Each of six operating shafts leaves a tank of SF6 through a 20.5 mm hole in a flat stainless wall, where this part must guide and seal it for ten years without a top-up, at 0.8 bar in hot sun and down to -30 °C. From the shaft's axis and the wall's face it meets three M8 studs at (26, ±36) and (-44, 0) mm, the first figure toward the handle's grip, with feet 18 mm across and 2 mm high; a 19.94 mm shaft carrying 2.5 mm O-rings in 16 mm grooves, 13 and 22 mm out; and the shaft's circlip, 27 mm across and 1.2 mm thick, centred 0.7 mm out. A padlock plate with a 44 mm hole may lie 16 to 20 mm out and the handle starts at 47 mm; the wall is flat for 47 mm toward the grip and 50 mm to each side, the shaft presses sideways with up to 1 kN, and we need 1,200 a year.

Two leak paths need closing: along the shaft and under the flange. The 20 mm bore squeezes the shaft's O-rings from 2.5 to 2 mm. Its mouth opens to 22 mm, wider than the 21 mm rings, so they enter without being cut. A face groove 2 mm deep takes another 2.5 mm ring against the wall.

The shaft also bears here. About 20 mm of bore faces ungrooved shaft, so 1 kN gives 1,000 / (20 × 20) = 2.5 MPa. Brass runs on a stainless shaft without the galling of stainless on stainless.

A recess 28 mm wide and 1.4 mm deep traps the circlip against the wall with 0.2 mm of play, which holds the shaft endways. Recesses of 19 × 2.5 mm clear the stud feet, so the flange seats flat.

The three-cornered 8 mm flange and 42 mm hub are investment-cast, since milling them from solid would remove most of the block. The face, bore and groove are then cut in one set-up, which keeps them square to each other.

The model, in FreeCAD:

```python
"""Seal housing."""

from math import radians, tan

import FreeCAD as App
import Part
from FreeCAD import Vector

STUD_FOOT, FOOT_T = {6: 6, 8: 18, 10: 21, 12: 40}, 2  # weld studs, by their thread
SHAFT_D = 20
SEAL_STUDS, SEAL_FLANGE, SEAL_HUB = ((26, 36), (26, -36), (-44, 0)), 8, 30  # the first size runs toward the handle's grip
FACE_GROOVE = (31.5, 38.5, 2)
CIRCLIP_ROOM = (28, 1.4)


def boss(d, span, centre=(0, 0)):
    return Part.makeCylinder(d / 2, span[1] - span[0], Vector(*centre, span[0]))


def seal_housing_body():
    points = [Vector(37, 53.5, 0), Vector(-68, 0, 0), Vector(37, -53.5, 0)]
    flange = Part.Face(Part.makePolygon(points + points[:1])).extrude(Vector(0, 0, SEAL_FLANGE))
    corners = [e for e in flange.Edges if abs(e.CenterOfMass.z - SEAL_FLANGE / 2) < 1e-6]
    flange = flange.makeFillet(11, corners)

    hub = boss(42, (SEAL_FLANGE, SEAL_HUB - 2))
    hub_end = Part.makeCone(21, 19, 2, Vector(0, 0, SEAL_HUB - 2))
    body = flange.multiFuse([hub, hub_end]).removeSplitter()

    hub_foot = [
        e for e in body.Edges
        if isinstance(e.Curve, Part.Circle)
        and abs(e.Curve.Radius - 21) < 1e-6
        and abs(e.Curve.Center.z - SEAL_FLANGE) < 1e-6
    ]
    return body.makeFillet(1.5, hub_foot)


(room, deep), (inner, outer, groove) = CIRCLIP_ROOM, FACE_GROOVE
housing = seal_housing_body()

# with the O-rings' lead-in
housing = housing.cut(boss(room, (0, deep)))
housing = housing.cut(Part.makeCone(SHAFT_D / 2 + 1, SHAFT_D / 2, 1 / tan(radians(30)), Vector(0, 0, deep)))
housing = housing.cut(boss(SHAFT_D, (0, SEAL_HUB)))

housing = housing.cut(boss(outer, (0, groove)).cut(boss(inner, (0, groove))))
for centre in SEAL_STUDS:
    housing = housing.cut(boss(9, (0, SEAL_FLANGE), centre))
    housing = housing.cut(boss(STUD_FOOT[8] + 1, (0, FOOT_T + 0.5), centre))

result = housing.removeSplitter()
Part.show(result)
```
